A black printed fork on a robot arm's elbow has a 25 mm bore in its far cheek, through which a coiled cable would be seen and touched, and this piece closes it as an orange accent. Taking the cheek's outer face as zero, the bore has a 0.5 mm lead-in, the cable and its core come up to 4.4 mm below, and a ring of screw-head recesses, which must stay open, begins 17.7 mm from the bore's centre. It bears no load but swings with the arm indoors, and 100 are needed a year.

Nothing loads the cap, so it only has to look clean, stay in and keep off the cable. It is turned from orange ABS rod, whose colour goes right through and needs no paint.

The plug is 3.5 mm deep, which leaves 0.9 mm over the cable. At 24.7 mm it has 0.3 mm of play in the printed bore, filled by the adhesive that holds it.

A 30 mm flange, 1.5 mm high, covers the bore's edge and hides the joint. It ends 2.7 mm inside the screw-head recesses, so the screws can be undone with the cap in place. The face is hollowed 3 mm deep and 21 mm across, which leaves a 2 mm floor and gives the look of a hub.

CAD program (FreeCAD, mm):

```python
"""Hub cap 30."""

import math
import FreeCAD as App
import Part
from FreeCAD import Vector

LEAD_IN = 0.5
PRINT_PLAY = 0.3
CUP_RIM = 1.5
CUP = 25
CUP_FLANGE, CUP_WALL = 5, 2  # the flange is so much wider than the cup
CAP_DEEP = 3.5


def chamfered(corners):
    """Corners (radius, z, chamfer) of a turned section, as plain points."""
    points = []
    for k, (r, z, *size) in enumerate(corners):
        if not size:
            points.append((r, z))
            continue
        for other in (corners[k - 1], corners[(k + 1) % len(corners)]):
            far = math.dist((r, z), other[:2])
            points.append((r + (other[0] - r) * size[0] / far, z + (other[1] - z) * size[0] / far))
    return points


def section(corners):
    points = [Vector(r, 0, z) for r, z in chamfered(corners)]
    return Part.Face(Part.makePolygon(points + points[:1]))


def cup_section(cup, deep):
    """Flange on z = 0, bonded into the cheek's bore with a gap-filling adhesive."""
    r = (cup - PRINT_PLAY) / 2
    return [(0, -deep), (r, -deep, LEAD_IN), (r, 0), ((cup + CUP_FLANGE) / 2, 0), ((cup + CUP_FLANGE) / 2, CUP_RIM, LEAD_IN),
            (cup / 2 - CUP_WALL, CUP_RIM, LEAD_IN), (cup / 2 - CUP_WALL, CUP_WALL - deep), (0, CUP_WALL - deep)]


corners = cup_section(CUP, CAP_DEEP)

result = section(corners).revolve(Vector(0, 0, 0), Vector(0, 0, 1), 360)
Part.show(result)
```
